On a self-driving sweeper, the steered front wheel must not turn beyond 79° to either side, even if its motor runs on. A pin that turns with the steering gear has to meet something solid on the steel deck.

- Datum: the steering axis at the deck's upper face.
- The pin is 10 mm in diameter, upright, on a radius of 78 mm. Its lower end is 11 mm above the deck.
- The gear's rim passes 36 mm above the deck.
- A round flange of 64 mm radius surrounds the axis; a cover begins 108 mm to each side.
- The motor's peak is 120 N m at the steering axis.
- Two on each machine, 600 a year.

At a radius of 78 mm, 120 N m becomes a blow of 1,540 N. A plain block welded to the deck takes that, so I saw it from 20 × 20 mm S235 bar and powder-coat it with the chassis.

Its height is 33 mm. That leaves 3 mm under the gear's rim, and lets the block meet the pin over 22 mm, up to near the pin's root in the gear, where the blow bends the pin least.

Under load the pin's free end bends away from the block, so the force acts near the block's top, 33 mm above the deck: 1,540 × 33 = 51 N m on a 20 mm square, or 38 N/mm². Centred on the pin's radius, the block begins at 68 mm, clear of the flange.

The part in FreeCAD (millimetres):

```python
"""Steering stop."""

import FreeCAD as App
import Part
from FreeCAD import Vector

DECK_T = 6
DECK_Z = 438
TOP = DECK_Z + DECK_T
GEAR_TOP = 496
STOP_BLOCK = 20


def make_steering_stop():
    """It ends just under the gear, so that the pin is struck at its root.

    Its origin is the middle of its foot on the deck: from the steering axis 78 along the pin's radius at 79 degrees, then 15 onward, square to that radius.
    """
    return Part.makeBox(STOP_BLOCK, STOP_BLOCK, GEAR_TOP - 19 - TOP,
                        Vector(-STOP_BLOCK / 2, -STOP_BLOCK / 2, 0))


result = make_steering_stop()
Part.show(result)
```
